A coil spring presses a robot's rear castor onto the floor, and each of its ends must stay centred on a 3 mm aluminium plate while the lower plate swings from 2.5° down to 4.5° up. The spring is 24 mm outside, of 1.6 mm wire, and 33 mm long as fitted between the plates; it presses with 36 N there and about 44 N at the top of the swing, where the gap is 8 mm less. Each plate has a reamed 6 mm hole on the spring's axis. On the lower plate's far side a castor is bolted flat, so nothing may stand out there. Sixty pieces a year, for a dusty indoor floor.

The plates carry the spring's force themselves; the seat only keeps the coils from wandering. It is therefore a plain plug inside the spring, turned from 6061 bar.

The spring's bore is 24 − 2 × 1.6 = 20.8 mm. A 20 mm plug leaves 0.4 mm all round, so the coils can tilt with the swinging plate without binding. It stands 6 mm high with a 1 mm chamfer to lead the spring on. Two seats take 12 mm of the 25 mm that remain at the top of the swing, so they never meet.

Below is a 6.03 mm spigot, pressed into the reamed hole with 0.03 mm of interference. It is 2.8 mm long, 0.2 mm less than the plate, so the castor still lies flat. No screw or glue is needed.

The model, in CadQuery:

```python
"""Spring seat."""

import cadquery as cq

SPRING_WIRE = 1.6
SPRING_D = 24
SPRING_GUIDE_R = SPRING_D / 2 - SPRING_WIRE - 0.4
SPRING_SEAT = [(0, -2.8), (3.015, -2.8), (3.015, 0), (SPRING_GUIDE_R, 0), (SPRING_GUIDE_R, 6), (0, 6)]

seat = (
    cq.Workplane("XZ")
    .polyline(SPRING_SEAT)
    .close()
    .revolve(360, (0, 0), (0, 1))
    .faces("<Z")
    .edges()
    .chamfer(0.3)
    .faces(">Z")
    .edges()
    .chamfer(1)
)

result = seat
```
